Keep a thin receiver aerial wire straight and away from a small quadcopter's propellers. The carrier's lower end is the datum, 21.1 mm above the ground; from there it rises at 42.5 degrees, and its upper end must be at least 65 mm above the ground. Its first 6 mm are gripped in a springy nylon socket with a 2.6 mm bore, which has a 1.8 mm wire hole in its floor, and a soft cap with a 2.5 mm bore closes the top. In a crash it strikes the ground and should bend aside, not break or lever the socket. Both joints are pulled apart by hand to thread the wire. The yearly need is 1,000.

To reach 65 mm, the tube needs (65 - 21.1) / sin 42.5° = 65 mm of length. It is cut to 76.5 mm, which puts its end at 73 mm.

Extruded polypropylene tube only has to be sawn, and it bends far without cracking. A carbon or glass rod would be straighter, but would snap or pass the blow to the socket.

The outside is 2.8 mm, so the socket grips by 0.2 mm and the cap by 0.3 mm. A 0.5 mm wall leaves a 1.8 mm bore, in line with the hole in the socket's floor. The section's second moment is 2.5 mm⁴. With a modulus of 1.3 GPa, half a newton at the tip moves it by about 18 mm, at 20 MPa in the wall. It gives way early, yet carries a light wire and cap easily.

CAD program (build123d, mm):

```python
"""Aerial tube."""

from build123d import *

TUBE_D, TUBE_L = 2.8, 76.5
TUBE_WALL = 0.5

with BuildPart() as tube:
    with BuildSketch():
        Circle(TUBE_D / 2)
        Circle(TUBE_D / 2 - TUBE_WALL, mode=Mode.SUBTRACT)
    extrude(amount=TUBE_L)

result = tube.part
```
